The moving end of a leg-lifting spring has to be fixed to a thin carbon tube on a drone. The tube must not be drilled.

- Tube: 24 mm outside, 1 mm wall.
- The spring's hook hangs on an M3 screw. The screw's axis crosses 20 mm from the tube's axis, square to it.
- The hook lies 10 mm to one side of the tube's mid-plane and pulls with up to 20 N, mostly along the tube.
- Its place along the tube is set at assembly and must then hold.
- Volume: 400 a year.
- It works outdoors, from -10 to 40 °C.

With drilling ruled out, the part grips by friction: a split ring milled from 6061-T6, 10 mm long, with a 2.5 mm wall. Its bore is 24.1 mm, so it slides to its place. An M3 screw across a 2 mm slit then closes it round the whole tube, which is kinder to a 1 mm wall than a set screw's point. Half of the jaws is clear for the screw and half is threaded, so no nut is needed there.

Opposite the slit a lug 6 mm wide reaches 24 mm from the tube's axis, with an M3 thread at 20 mm for the spring's screw. The hook hangs 7 mm beyond the lug's face, so 20 N bends the screw by only 0.14 N·m. Fillets of 3.5 mm join lug and jaws to the ring, and both mouths of the bore are chamfered to spare the tube.

The part in build123d (millimetres):

```python
"""Spring ring."""

import math
from build123d import *

CLEAR = {2.2: 2.6, 2.5: 2.9, 2.9: 3.3, 3: 3.4, 4: 4.5}
LEAD_IN = 0.5
LEG_D = 24
SPRING_LUG = 20
RING_WALL, RING_SLIT, RING_JAWS, RING_JAW_L, RING_BLEND, RING_PLAY = 2.5, 2, 12, 8, 3.5, 0.1
RING_T = 10


def lean(height, draft):
    return abs(height) * math.tan(math.radians(draft))


def spun(profile):
    """A solid of revolution about z from its (radius, z) corners."""
    with BuildPart(mode=Mode.PRIVATE) as body:
        with BuildSketch(Plane.XZ):
            Polygon(*profile, align=None)
        revolve(axis=Axis.Z)
    return body.part


def pegs(points, d, start, end, plane=Plane.XY, draft=0):
    """Round bosses, or the holes to take away, from start to end along the plane's normal; draft narrows them toward the end."""
    peg = spun([(0, start), (d / 2, start), (d / 2 - lean(end - start, draft), end), (0, end)])
    return [plane.location * Pos(x, y) * peg for x, y in points]


def lead_in(d, z, side, plane=Plane.XY):
    """The chamfer to take from the mouth of a bore; side is the way that the mouth looks."""
    return plane.location * spun([(0, z), (d / 2 + LEAD_IN, z), (d / 2 - LEAD_IN, z - 2 * side * LEAD_IN), (0, z - 2 * side * LEAD_IN)])


def outline(corners, radius=0):
    if sum(a[0] * b[1] - a[1] * b[0] for a, b in zip(corners, corners[1:] + corners[:1])) < 0:
        corners = corners[::-1]
    with BuildSketch(mode=Mode.PRIVATE) as shape:
        Polygon(*corners, align=None)
        if radius:
            fillet(shape.vertices(), radius)
    return shape.sketch


def oblong(x0, x1, y0, y1, radius=0):
    return outline([(x0, y0), (x1, y0), (x1, y1), (x0, y1)], radius)


def pinch_x(bore):
    return bore / 2 + RING_WALL + RING_JAW_L / 2 + 0.5


def split_ring(bore, thickness, stem=None):
    """A ring about z with its jaws toward +x; stem: the angle, length and width of a foot or lug."""
    reach = pinch_x(bore) + RING_JAW_L / 2
    with BuildPart(mode=Mode.PRIVATE) as ring:
        with BuildSketch() as shape:
            Circle(bore / 2 + RING_WALL)
            add(oblong(0, reach, -RING_JAWS / 2, RING_JAWS / 2, 1))
            if stem:
                add(oblong(0, stem[1], -stem[2] / 2, stem[2] / 2, 1), rotation=stem[0])
            fillet(shape.vertices().filter_by(lambda v: abs(math.hypot(v.X, v.Y) - bore / 2 - RING_WALL) < 0.01), RING_BLEND)
            Circle((bore + RING_PLAY) / 2, mode=Mode.SUBTRACT)
            Rectangle(reach, RING_SLIT, align=(Align.MIN, Align.CENTER), mode=Mode.SUBTRACT)
        extrude(amount=thickness / 2, both=True)
        add([lead_in(bore + RING_PLAY, s * thickness / 2, s) for s in (-1, 1)], mode=Mode.SUBTRACT)
        add(pegs([(pinch_x(bore), 0)], CLEAR[3], -RING_JAWS / 2, 0, Plane.XZ) + pegs([(pinch_x(bore), 0)], 3, 0, RING_JAWS / 2, Plane.XZ), mode=Mode.SUBTRACT)
    return ring.part


with BuildPart() as ring:
    add(split_ring(LEG_D, RING_T, (180, SPRING_LUG + 4, 6)))
    add(pegs([(-SPRING_LUG, 0)], 3, -4, 4, Plane.XZ), mode=Mode.SUBTRACT)

result = ring.part
```
